Design the tube between a robot's elbow and its wrist drive. Measure from the elbow's face; the wrist drive's face is 466 mm further on, on the same axis.

The elbow has a 140 mm bore and twelve M10 threads on a 214 mm circle. The wrist drive has a 140 mm spigot, 6 mm long, and twelve M8 threads on a 216 mm circle. Both can be screwed only from the tube's side of the joint. A hollow shaft, 66 mm thick, turns along the middle. A 14 mm sleeve with air and signals must be held on one flank, 369 mm from the elbow. Counted round from the middle of that flank, the elbow's first thread stands at 15° and the wrist drive's at 0°.

Bending reaches 12 kNm at the elbow's end, and twist 2.5 kNm. Every kilogram here loads two joints behind it. The hall is wet. We make 80 a year.

Low mass against 12 kNm of bending asks for a wide, thin tube. It is sand cast in A356 round one core and turned at both ends, so that spigot and bore run true to each other.

Between the flanges it is about 180 mm outside, with a bore of 154 to 158 mm. At the thinnest place the section modulus is 2.6 × 10⁵ mm³, so 12 kNm gives 46 MPa at most.

The rear flange is 20 mm thick and has a 139.84 mm spigot. Its worst screw pulls 4 × 12 kNm / (12 × 0.214 m) = 19 kN, which a class 12.9 M10 holds. The front flange is 14 mm thick, with a 140 mm bore. Behind each flange the neck is turned down to make room for the screw heads.

Three flat pads stand on the flanks; the one at 369 mm has an M5 thread for the sleeve's clip. Raised rings run round the tube.

The model, in FreeCAD:

```python
"""Forearm. z runs along its axis toward the wrist; the elbow's face is at z = 178, and the sleeve's flank looks to +x."""

import math
import FreeCAD as App
import Part
from FreeCAD import Vector


def polar(r, angle, x=0, y=0):
    return x + r * math.cos(math.radians(angle)), y + r * math.sin(math.radians(angle))


def circle(r, count, start=0):
    return [polar(r, start + 360 * k / count) for k in range(count)]


PITCH = {3: 0.5, 4: 0.7, 5: 0.8, 6: 1, 8: 1.25, 10: 1.5, 12: 1.75, 16: 2, 20: 2.5, 24: 3, 36: 4}  # ISO 261, coarse
CLEAR = {3: 3.4, 4: 4.5, 5: 5.5, 6: 6.6, 8: 9, 10: 11, 12: 13.5, 16: 17.5, 20: 22, 24: 26}  # ISO 273, medium
TAP_DRILL = {3: 2.5, 4: 3.3, 5: 4.2, 6: 5, 8: 6.8, 10: 8.5, 12: 10.2, 16: 14, 20: 17.5, 24: 21}

PLAY, WIDE_PLAY = 0.04, 0.16  # comes off the diameter of a spigot that slides into its seat; the wide one from 140 across
LEAD_IN = 0.5
CLIP_M, CLIP_LENGTH, CLIP_BAND, CLIP_REACH = 5, 10, 0.8, 14  # the sleeve clip's screw, its band's thickness, and the reach to the screw
ELBOW_FRONT = 178
ELBOW_PILOT = 140
FOREARM_END, FOREARM_FLANGES = 644, ((122, 20), (118, 14))
FOREARM_CAST = [(0, 169), (74, 169), (74, 175), (126, 175), (126, 201), (94, 203), (90, 210), (90, 231), (93, 234), (93, 270), (90, 273), (90, 284), (99, 293), (99, 333), (91, 342),
                (91, 598), (97, 605), (97, 625), (122, 627), (122, 647), (0, 647)]
FOREARM_ROOM = [(0, 169), (60, 169), (60, 184), (77, 196), (79, 615), (66, 630), (66, 647), (0, 647)]
FOREARM_PADS, FOREARM_PAD = ((466, -1), (400, 1), (547, 1)), (70, 44, 96)  # place and side; length, width, reach
FOREARM_BOLTS = (10, circle(107, 12, 15))  # thread and spots
WRIST_UNIT_BOLTS = (8, circle(108, 12))


def turned(profile):
    """Revolves corners (radius, height) about z."""
    points = [Vector(r, 0, z) for r, z in profile]
    body = Part.Face(Part.makePolygon(points + points[:1])).revolve(Vector(0, 0, 0), Vector(0, 0, 1), 360)
    return Part.makeSolid(body.Shells[0])


def spigot(d):
    """The radius of a spigot that slides into a bore of d."""
    return (d - (PLAY if d < 140 else WIDE_PLAY)) / 2


def panel(x, z, width, height, radius):
    """A rounded rectangle across x, centred at height z."""
    w, h = width / 2, height / 2
    a, b = w - radius, h - radius
    k = radius * math.sqrt(0.5)

    def at(y, up):
        return Vector(x, y, z + up)

    edges = [
        Part.LineSegment(at(-a, -h), at(a, -h)),
        Part.Arc(at(a, -h), at(a + k, -b - k), at(w, -b)),
        Part.LineSegment(at(w, -b), at(w, b)),
        Part.Arc(at(w, b), at(a + k, b + k), at(a, h)),
        Part.LineSegment(at(a, h), at(-a, h)),
        Part.Arc(at(-a, h), at(-a - k, b + k), at(-w, b)),
        Part.LineSegment(at(-w, b), at(-w, -b)),
        Part.Arc(at(-w, -b), at(-a - k, -b - k), at(-a, -h)),
    ]
    return Part.Wire([edge.toShape() for edge in edges])


def pad(x, z, side, width, height, radius, rise, taper=0.1):
    """A cast boss that narrows away from its plane."""
    less = taper * rise
    body = Part.makeLoft([panel(side * x, z, width, height, radius),
                          panel(side * (x + rise), z, width - 2 * less, height - 2 * less, radius - less)], True, True)
    return Part.makeSolid(body.Shells[0])


def clearance(bolts, z, depth):
    """Through holes for a set of bolts, up from z, run out by 1 at both ends."""
    m, spots = bolts
    return [Part.makeCylinder(CLEAR[m] / 2, depth + 2, Vector(x, y, z - 1)) for x, y in spots]


def tapped(m, depth):
    """A blind tapped hole, down from the origin."""
    r = TAP_DRILL[m] / 2
    drilled = depth + 3 * PITCH[m]
    return turned([(0, 0), (m / 2, 0), (m / 2, -depth), (r, -depth), (r, -drilled), (0, -drilled - 0.6 * r)])


FOREARM_NECKS = (96, 99)  # the flanges' backs are turned down to these radii

# casting
length, width, reach = FOREARM_PAD
pads = [pad(84, z, side, width + 4, length + 4, 10, reach - 84, taper=0.2) for z, side in FOREARM_PADS]
casting = turned(FOREARM_CAST).multiFuse(pads).removeSplitter()

# turning
(rear, rear_thick), (front, front_thick) = FOREARM_FLANGES
pilot, back, before = spigot(ELBOW_PILOT), ELBOW_FRONT + rear_thick, FOREARM_END - front_thick
forearm = casting.cut(turned(FOREARM_ROOM))
forearm = forearm.common(turned([
    (0, ELBOW_FRONT - 6), (pilot - LEAD_IN, ELBOW_FRONT - 6), (pilot, ELBOW_FRONT - 6 + LEAD_IN), (pilot, ELBOW_FRONT), (rear, ELBOW_FRONT), (rear, back), (FOREARM_NECKS[0], back), (FOREARM_NECKS[0], back + 12),
    (front + 20, back + 12), (front + 20, before - 12), (FOREARM_NECKS[1], before - 12), (FOREARM_NECKS[1], before), (front, before), (front, FOREARM_END), (0, FOREARM_END)]))

# the wrist unit's seat, a bore with its lead-in
bore = ELBOW_PILOT / 2
forearm = forearm.cut(turned([(0, FOREARM_END), (bore + LEAD_IN, FOREARM_END), (bore, FOREARM_END - LEAD_IN), (bore, FOREARM_END - 20), (0, FOREARM_END - 20)]))

# holes
clip_grip = 2 * CLIP_BAND + 0.2
clip_hole = tapped(CLIP_M, math.ceil(CLIP_LENGTH - clip_grip + 2 * PITCH[CLIP_M]))
clip_hole.Placement = App.Placement(Vector(reach, CLIP_REACH / 2, FOREARM_PADS[-1][0]), App.Rotation(Vector(0, 1, 0), 90))
holes = clearance(FOREARM_BOLTS, ELBOW_FRONT, rear_thick) + clearance(WRIST_UNIT_BOLTS, before, front_thick) + [clip_hole]
forearm = forearm.cut(holes).removeSplitter()

result = forearm
Part.show(result)
```
